On the left side of a serving robot's mast, this trim closes an upright's open channel and hides the cables in it; guests touch it and staff wipe it daily. Measured along the upright from the lowest of four screws, which come from inside through the channel's floor at 0, 140, 340 and 540 mm, the 90 mm wide channel is 21 mm deep at each screw, and its open edge steps 12 mm outward from 26 to 56 mm, back from 578 to 610 mm, and flares 12 mm outward at the foot from 55 to 98 mm below. The channel's sides are drafted, and measure 90.5 mm across at the edge between the steps. The crossbar's cap begins at 702.5 mm, the upright leans back 6.5 degrees, and the base cover's level top edge crosses its centre line 107 mm below the datum. That edge belongs to a pale band, which begins 75 mm ahead of the centre line, and it lies 2.9 mm outside the channel's flared edge; ahead of the channel the cover slopes up inward from it, at 40 degrees to the level; 3,000 a year are needed.

Guests see this surface, so no screw may show on it. I mould it in ABS and paint it, as a 2.5 mm strip that follows the channel's edge through both steps and the flare. It is 91 mm wide over most of its length, half a millimetre past the channel at each side near the ends and a quarter between the steps, so errors of up to a quarter of a millimetre leave no visible metal edge.

Four bosses of 7 mm reach 21 mm down to the channel's floor. Tapping screws from the inner side pull them against it, and the bosses take the clamping force so that the strip is not drawn hollow between the edges. Their 2.8 mm cores suit 3.5 mm screws. At the root, though, a boss's wall is 2.3 mm thick, nine tenths of the strip's, where six tenths is usual behind a visible face, so on a plain strip four sink marks would be likely to show through the paint. A groove 0.8 mm deep and 2 mm wide therefore goes round each root, and the core runs 0.8 mm into the strip. The largest circle that fits into the section at the root shrinks from 3.0 to 2.5 mm by this. A wall of six tenths without a groove would leave 2.7 mm, so no more than the usual slight sink is to be expected.

The upright leans but the base is level, so the lower end is cut 6.5 degrees off square and stays about 2 mm above the cover's edge. The strip widens forward at the foot, to meet the front of the pale band. There the cover's slope has risen 2.4 mm by the strip's inner face, and the lower end is only 2.3 mm above the edge, so with a square end the two would touch. A 1.5 mm chamfer along the strip's inner lower edge leaves 0.9 mm between them. The upper end stops just under the crossbar's cap.

CAD program (CadQuery, mm):

```python
"""Left trim. Z runs up along the upright, with the lowest screw (the brief's datum) at Z 360. X runs outward from the robot's middle, Y = 0 is the channel's centre line, and the front is -Y."""

import math
import cadquery as cq

PILOT = {2.2: 1.7, 2.9: 2.3, 3.5: 2.8}  # for thread-forming screws
BAND_TOP_Z = 251.7
LEAN = 6.5
FRAME_D, FRAME_T, TRIM_T, CAST_WALL = 90, 27, 2.5, 3.5
NARROW_X, WIDE_X = 203, 215
FLARE_X = WIDE_X + FRAME_T
FLARE_S = (262, 305)
KNEE_S = (386, 416)
NECK_S = (938, 970)
SHOULDER_S = 1062
TRIM_SCREW_S = (360, 500, 700, 900)


def tan(degrees):
    return math.tan(math.radians(degrees))


def cos(degrees):
    return math.cos(math.radians(degrees))


def prism(plane, points, reach=600):
    """An outline drawn through to both sides of its plane."""
    return cq.Workplane(plane).polyline(points).close().extrude(reach, both=True)


def peg(place, d, height, draft=1):
    """A drafted boss or core pin, d across at its place, that narrows toward its height (outward or inward along X)."""
    return cq.Workplane(
        obj=cq.Solid.makeCone(
            d / 2,
            d / 2 - abs(height) * tan(draft),
            abs(height),
            cq.Vector(*place),
            cq.Vector(math.copysign(1, height), 0, 0),
        )
    )


def inner_x(s):
    """Where an upright's inner face lies."""
    return WIDE_X if KNEE_S[1] <= s <= NECK_S[0] else NARROW_X


def inner_line(out=0):
    return [(inner_x(s) + out, s) for s in (100, *KNEE_S, *NECK_S, 1200)]


def outer_line(out=0):
    """The trim's outer face, which flares to the base's side at the foot."""
    return [(FLARE_X + out, 100), (FLARE_X + out, FLARE_S[0]), (NARROW_X + FRAME_T + out, FLARE_S[1]), *inner_line(FRAME_T + out)[1:]]


def on_web(y, s, out=CAST_WALL):
    """A place in the upright's channel."""
    return (inner_x(s) + out, y, s)


half = FRAME_D / 2 + 0.5
sill = [(y, (BAND_TOP_Z + 2.3) / cos(LEAN) + y * tan(LEAN)) for y in (-74, half)]
side = prism("YZ", [*sill, (half, SHOULDER_S), (-half, SHOULDER_S), (-half, KNEE_S[0] - 10), (-54, 290)]).edges("|X").fillet(1)
trim = prism("XZ", [*outer_line(), *reversed(outer_line(-TRIM_T))]).intersect(side)

inside, bevel = FLARE_X - TRIM_T, 1.5  # the inner lower edge is chamfered, to clear the base cover's slope
trim = trim.cut(
    prism("XZ", [(inside - 1, -1), (inside + bevel + 1, -1), (inside - 1, bevel + 1)])
    .rotate((0, 0, 0), (1, 0, 0), LEAN)
    .translate((0, *sill[0]))
)

boss, groove = FRAME_T - TRIM_T - CAST_WALL, 0.8
for s in TRIM_SCREW_S:
    # grooves round the bosses' roots, against sink marks
    trim = trim.cut(peg(on_web(0, s, FRAME_T - TRIM_T), 7 + 2 * 2, groove, 3))
    trim = trim.union(peg(on_web(0, s, FRAME_T - TRIM_T + groove), 7, -boss - groove, 0.5))
    trim = trim.cut(peg(on_web(0, s), PILOT[3.5], boss + groove, 0.5))

result = trim
```
